500 A of welding return leaves a positioner's idler spindle through two copper blocks that press on a turning ring. Your part guides the blocks and takes their springs.

Datum is the rear face of the bearing cap, on the spindle's axis. The cap has four M6 threads on a 125 mm circle at 45°. It is bolted to the bearings' steel housing, so no current may get into it. The ring is 84 mm across, its running face reaches from 9.5 to 46.5 mm, and it floats 1 mm each way.

The blocks lie opposite each other. Each is 32 mm wide and 24 mm along the axis, and its outer end is 76 mm out, give or take 4 mm of travel. A 9.5 mm spring, 19 mm long, starts 2 mm inside that end and pushes with 63 N. An M12 x 20 hexagon screw with a 6 mm lock nut sets it. A separate plate closes the rear. Everything goes in through a 246 mm square opening. Sixty a year.

If this part were metal, current could pass from the blocks through it into the cap and cross the bearings. It is therefore a block of phenolic laminate, 206 x 124 x 37 mm, milled from one side, with the end threads cut in a jig.

A 96 mm bore leaves 6 mm round the ring. One slot, 32.2 mm wide and 24.1 mm deep, runs across it and guides both blocks with 0.1 mm on each side. Its floor is 12.9 mm thick. That puts the blocks 3.4 mm inside the ring's running face, more than the 1 mm float.

The slot ends 86 mm out, so a block at 80 mm still has room. Beyond it, 17 mm of wall at each end carries an M12 thread, in line with the block's middle. The spring reaches into it and the screw still holds by 10 mm. With the screws set, the whole measures about 241 mm and passes the 246 mm opening; with them backed off it goes through tilted. Four 6.6 mm holes take it to the cap.

The model, in CadQuery:

```python
"""Brush holder."""

import math
import cadquery as cq

CLEARANCE = {4: 4.5, 5: 5.5, 6: 6.6, 8: 9, 10: 11, 12: 13.5}


def ring_of(circle, count, start=0):
    """Places evenly spaced on a pitch circle."""
    return [polar(circle / 2, start + 360 * k / count) for k in range(count)]


def polar(radius, angle):
    return radius * math.cos(math.radians(angle)), radius * math.sin(math.radians(angle))


LID_CIRCLE = 125
HOLDER_SCREWS = ring_of(LID_CIRCLE, 4, 45)
HOLDER_L, HOLDER_W, HOLDER_T, HOLDER_R, HOLDER_BORE = 206, 124, 37, 15, 96
BLOCK_W = 32
BLOCK_T = 24
BLOCK_PLAY = 0.1
SLOT_END, SLOT_R = 86, 6
PRESSURE_THREAD = 12

SLOT_DEPTH, SLOT_W = BLOCK_T + BLOCK_PLAY, BLOCK_W + 2 * BLOCK_PLAY

slot = cq.Sketch().rect(2 * SLOT_END, SLOT_W).vertices().fillet(SLOT_R)

holder = (
    cq.Workplane("XY")
    .box(HOLDER_L, HOLDER_W, HOLDER_T, centered=(True, True, False))
    .edges("|Z")
    .fillet(HOLDER_R)
    .faces(">Z")
    .workplane(origin=(0, 0, 0))
    .hole(HOLDER_BORE)
    .faces(">Z")
    .workplane(origin=(0, 0, 0))
    .placeSketch(slot)
    .cutBlind(-SLOT_DEPTH)
    .faces(">Z")
    .workplane(origin=(0, 0, 0))
    .pushPoints(HOLDER_SCREWS)
    .hole(CLEARANCE[6])
    .faces(">X")
    .workplane(origin=(0, 0, HOLDER_T - SLOT_DEPTH + BLOCK_T / 2))
    .hole(PRESSURE_THREAD)
)

result = holder
```
